Give a small control board on a scrubbing robot some protection from drips and stray tools. The board, 100 x 70 mm, stands upright on a steel wall; its face is 11.6 mm out, and its plugs with their bent leads reach 38 mm out. All leads leave downward; two of them come from units above and hang across the board's front, about 55 mm out from the wall. Measured from the board's centre, the wall has M5 threads 48 mm up and 35 mm to each side, other units begin 61 mm up, and a cable bush starts 65 mm to one side. There is no load beyond handling. 300 are needed each year, and the board's plugs may still change.

Water comes from above and leads go down, so I make a hood: closed at the front, top and sides, open below. At 300 a year, with a board that may change, a mould doesn't pay. Sintered PA12 needs none.

Inside, the hood is 108 mm wide and 44 mm deep. That leaves 4 mm beside and above the board and 6 mm in front of the leads. Walls are 2 mm. Outside it is 112 mm wide, so it stays 9 mm off the cable bush.

A tab 3 mm thick stands up from the top edge to 54 mm above the board's centre, 7 mm short of the next unit. Its two 5.5 mm holes take the M5 screws. Both lie above the hood, so a mechanic sees them. Two leads hang about 9 mm in front of the hood and their plugs are under it, so he must draw them aside or, with the power off, undo their upper ends before he takes it off.

CAD program (CadQuery, mm):

```python
"""Board cover."""

import cadquery as cq

BOARD_COVER, BOARD_COVER_SCREWS = (56, -38, 41, 46, 2), [(s * 35, 48) for s in (-1, 1)]  # half length, lower and upper edge, depth, wall
ON_BASE = (True, False, False)


def make_board_cover():
    """A hood over the board, open below for its leads."""
    half, low, high, depth, wall = BOARD_COVER
    cover = (
        cq.Workplane("XY", origin=(0, low, 0))
        .box(2 * half, high - low, depth, centered=ON_BASE)
        .edges("|Z and >Y").fillet(5)
    )
    flange = (
        cq.Workplane("XY", origin=(0, high, 0))
        .box(88, 13, 3, centered=ON_BASE)
        .edges("|Z and >Y").fillet(5)
    )
    cavity = (
        cq.Workplane("XY", origin=(0, low, 0))
        .box(2 * (half - wall), high - wall - low, depth - wall, centered=ON_BASE)
        .edges("|Z and >Y").fillet(3)
    )
    screws = cq.Workplane("XY").pushPoints(BOARD_COVER_SCREWS).circle(5.5 / 2).extrude(3)
    return cover.union(flange).cut(cavity).cut(screws)


result = make_board_cover()
```
